Three omni wheels that push a walking platform sideways are driven by one gear on this axle. From its toe end, wheels with 31 mm hubs are centred at 19, 139.5 and 256.5 mm, the gear's key at 221, and 608 bearings at 38.4, 120.1, 204.5 and 237.5; all bores are 8 mm, wheels and gear take 2 x 2 x 20 mm keys, and the gear, the two bearings beside it and the last wheel go on from the heel end, the rest from the toe end. Each end wheel overhangs its bearing and may carry 441 N, which stands in turn on two rows of rollers 6.3 mm either side of the wheel's centre, the drive gives up to 2.9 N m with 270 N on the gear's teeth at 227 mm, and we build 20 a year for dry halls.

A fixed collar would mean turning the whole length down from thicker bar, so the axle is one plain 8 mm diameter, 275 mm long. Ground shafting comes straight and to size for the bearings. It is cut to length, grooved, and given its keyseats with carbide tools.

The worst bending is at an overhung wheel, when its outer row of rollers carries: 441 N x 25.7 mm = 11.3 N m, or 225 MPa at the bearing. The plain shaft there has no notch and keeps its hard skin, so it also carries this turn after turn. A 20 mm keyseat in the middle of the gear would end close to the last bearing and see about 240 MPa with the tooth load. Hardened shaft steel carries that as a single load, but at a keyseat not turn after turn. The bending at that keyseat's end, 10.2 N m, is 202 MPa on the full section; it reverses with each turn, and the milled keyseat about doubles it, to some 400 MPa, where the steel's core endures about 300.

The axle could crack there. The gear's keyseat is therefore only 10 mm long and centred 214 mm from the toe end, where the bending at its heel end is 6.1 N m, or 122 MPa, and about 245 with the notch. It needs a 2 x 2 x 10 mm key, which we ask to be bought for this gear in place of the brief's 20 mm one. At 2.9 N m that key presses on the aluminium gear with about 115 MPa, which the gear bears. In the middle of their hubs, the end wheels' keyseats would see about 290 MPa, too close to the 300. They lie 4 mm further outward, at 15 and 260.5 mm, which leaves about 220. The keyways run right through gear and wheels, so these stay as they are.

There are four keyseats, 1.2 mm deep, one under each wheel and one under the gear. They lie on one line, so they are milled without turning the shaft. Two clip grooves, 7 mm in diameter, hold the end wheels. They lie outside the wheels, where the axle no longer bends. The middle wheel is left to a set collar on the plain shaft.

The model, in build123d:

```python
"""Near long axle, along z from toe to heel. Its toe end is at z = -151, so a place measured from that end is z + 151. In the lists, axle 0 is this one."""

from build123d import *

HUB_W = 31
B608 = (8, 22, 7)
AXLE_D = B608[0]
KEY_W = 2
KEY_L = 20
KEYSEAT_DEPTH = 1.2
CLIP_GROOVE_D = 7
CLIP_GROOVE_W = 0.95
SIDE_X = 8
TOWER_T = 42
WALL_T = 75
GEAR_HUB_T = TOWER_T + B608[2]
GEAR_KEY_L = 10
GEAR_KEY_T = GEAR_HUB_T + 1 + GEAR_KEY_L / 2  # well away from the last bearing, where the axle bends most
END_KEY_OUT = 4  # the end wheels' keyseats lie this much outward of the wheels' centres
CHAMFER = 0.4
SIDE_WHEELS = [(0, -132), (0, -11.5), (0, SIDE_X + WALL_T + B608[2] + HUB_W / 2), (1, -87.5), (1, SIDE_X + TOWER_T - HUB_W / 2), (1, 133)]
SIDE_CLIPS = [(0, SIDE_WHEELS[0][1] - HUB_W / 2 - CLIP_GROOVE_W), (0, SIDE_WHEELS[2][1] + HUB_W / 2), (1, SIDE_WHEELS[5][1] + HUB_W / 2)]
SIDE_AXLE_ENDS = ((-151, 124), (-147, 152))
X = Vector(1, 0, 0)
Z = Vector(0, 0, 1)
CUT = Mode.SUBTRACT


def lathe(profile):
    """Adds the solid of revolution of (radius, z) corners."""
    with BuildSketch(Plane.XZ) as section:
        Polygon(*profile, align=None)
    revolve(section.sketch, Axis.Z)


def rod_profile(d, z0, z1, edge=CHAMFER):
    return [(0, z0), (d / 2 - edge, z0), (d / 2, z0 + edge), (d / 2, z1 - edge), (d / 2 - edge, z1), (0, z1)]


def keyseats(zs, length=KEY_L, mode=CUT, high=AXLE_D):
    with BuildSketch(*[Plane((AXLE_D / 2 - KEYSEAT_DEPTH, 0, z), x_dir=Z, z_dir=X) for z in zs]) as outline:
        SlotOverall(length, KEY_W)
    extrude(outline.sketch, high, dir=X, mode=mode)


def grooved(profile, grooves):
    """A rod's profile with grooves: start, diameter, width."""
    cuts = [p for z, d, width in sorted(grooves) for p in ((AXLE_D / 2, z), (d / 2, z), (d / 2, z + width), (AXLE_D / 2, z + width))]
    return profile[:-3] + cuts + profile[-3:]


def long_axle_keys(k):
    """The wheels' keyseats."""
    toe, middle, heel = sorted(x for axle, x in SIDE_WHEELS if axle == k)
    return [toe - END_KEY_OUT, middle, heel + END_KEY_OUT]


def long_axle_grooves(k):
    return [(x, CLIP_GROOVE_D, CLIP_GROOVE_W) for axle, x in SIDE_CLIPS if axle == k]


k = 0

with BuildPart() as axle:
    lathe(grooved(rod_profile(AXLE_D, *SIDE_AXLE_ENDS[k]), long_axle_grooves(k)))
    keyseats(long_axle_keys(k))
    keyseats([SIDE_X + GEAR_KEY_T], GEAR_KEY_L)

result = axle.part
```
